Each end of a motor's armature core needs a cover that keeps the winding's 0.4 mm enamelled wire, at 75 V and up to 130 °C, off the core's sharp edges and off the shaft. The core is 54 mm across with 13 slots, one of them at 0 degrees, between parallel teeth 6.2 mm wide; the slots reach in to a radius of 16.1 mm and open through the rim by 2 mm. A 0.25 mm PET liner in each slot runs on through the covers and ends flush with their outer faces. Three pegs of 2.5 mm at 0, 120 and 240 degrees, on a radius of 10.5, stand 0.25 mm out of one end face. The shaft is 15 mm across at one end and 12 at the other, where a commutator begins 7 mm from the core. At the thicker end the winding's end turns reach 8.2 mm out from the core, and the shaft stays 15 mm thick for 11.5 mm; 2,400 covers a year.

Wire pulled tight over a core's corner cuts its enamel, so a 1.2 mm plate follows the core's face, tooth by tooth. Its rim is 0.3 mm inside the core's, which keeps it out of the air gap.

A sleeve with a wall of about 1.1 mm runs out along the shaft and ends 10 mm from the core. Its 15.1 mm bore passes the thicker end of the shaft. Slots and pegs are symmetrical about the line through the slot at 0 degrees, so one moulding, turned over, serves both ends and needs one mould.

The thicker end sets the sleeve's length. A sleeve of 7 mm, which is all the room before the commutator, would leave the last 1.2 mm of the end turns there over bare shaft; at 10 mm it reaches 1.8 mm past them, and ends 1.5 mm before the shaft gets thinner.

The covers for the commutator's end, 1,200 a year, are cut back after moulding to between 6.6 and 6.7 mm. If they filled the whole 7 mm, a core only 1% over length, 0.24 mm, would keep the commutator from its place. The gap of 0.3 to 0.4 mm takes that up, and is no wider than the wire.

Three pockets, 2.7 mm across and 0.3 deep, clear the pegs, so the plate lies flat. At the other end they stay empty.

Glass-filled PA6 is stiff enough in this thickness to take the pull of winding, and it stands the heat. The sleeve tapers slightly, inside and out, to leave the mould.

The part in CadQuery (millimetres):

```python
"""End insulator. It covers an end of the core, and the shaft under the end turns."""

import math
import cadquery as cq

MOTOR_COLLAR_D = 15
CORE_D = 54
PEG_D = 2.5
PEG_H = 0.25
PEG_PCD = 21
PEG_ANGLES = range(0, 360, 120)
SLOTS, CORE_TOOTH, SLOT_ROOT, SLOT_TOP, SLOT_NECK, SLOT_MOUTH = 13, 6.2, 1, 25.2, 25.8, 2
SLOT_LEAN = 180 / SLOTS
SLOT_APEX = CORE_TOOTH / 2 / math.sin(math.radians(SLOT_LEAN))  # the radius at which the flanks of a slot would meet
INSULATOR_T = 1.2
END_TURN_BORE = 17.4
SLEEVE_L = 10  # from the core, as moulded; for the commutator's end it is cut back to between 6.6 and 6.7


def polar(r, angle):
    return r * math.cos(math.radians(angle)), r * math.sin(math.radians(angle))


def bolt_circle(pcd, angles):
    return [polar(pcd / 2, a) for a in angles]


def half_section(outside, inside):
    """The section of a turned piece, from diameters and heights."""
    points = [*outside, *reversed(inside)]
    return cq.Workplane("XZ").polyline([(d / 2, z) for d, z in points]).close()


def slot_flank(r):
    """Half the width of a slot at r."""
    return (r - SLOT_APEX) * math.tan(math.radians(SLOT_LEAN))


def slot_corners():
    """The corners of a slot that lies along +x, from the apex of its flanks round."""
    side = [(SLOT_TOP, slot_flank(SLOT_TOP)), (SLOT_NECK, SLOT_MOUTH / 2), (CORE_D / 2 + 0.3, SLOT_MOUTH / 2)]
    return [(SLOT_APEX, 0), *((r, -half) for r, half in side), *reversed(side)]


def slot_section(corners, root=SLOT_ROOT):
    return cq.Sketch().polygon([*corners, corners[0]]).vertices("<X").fillet(root)


def star(d, bore, thickness):
    """A plate with the armature's section."""
    plate = cq.Workplane("XY").circle(d / 2).circle(bore / 2).extrude(thickness)
    slot = cq.Workplane("XY").placeSketch(slot_section(slot_corners())).extrude(thickness)
    for i in range(SLOTS):
        plate = plate.cut(slot.rotate((0, 0, 0), (0, 0, 1), i * 360 / SLOTS))
    return plate


bore, length = MOTOR_COLLAR_D + 0.1, SLEEVE_L
sleeve = half_section(
    [(END_TURN_BORE, INSULATOR_T), (END_TURN_BORE - 0.15, length)],
    [(bore, INSULATOR_T), (bore + 0.15, length)],
).revolve(360, (0, 0, 0), (0, 1, 0))
peg_holes = (
    cq.Workplane("XY")
    .pushPoints(bolt_circle(PEG_PCD, PEG_ANGLES))
    .circle(PEG_D / 2 + 0.1)
    .extrude(PEG_H + 0.05)
)

result = star(CORE_D - 0.6, bore, INSULATOR_T).union(sleeve).cut(peg_holes)
```
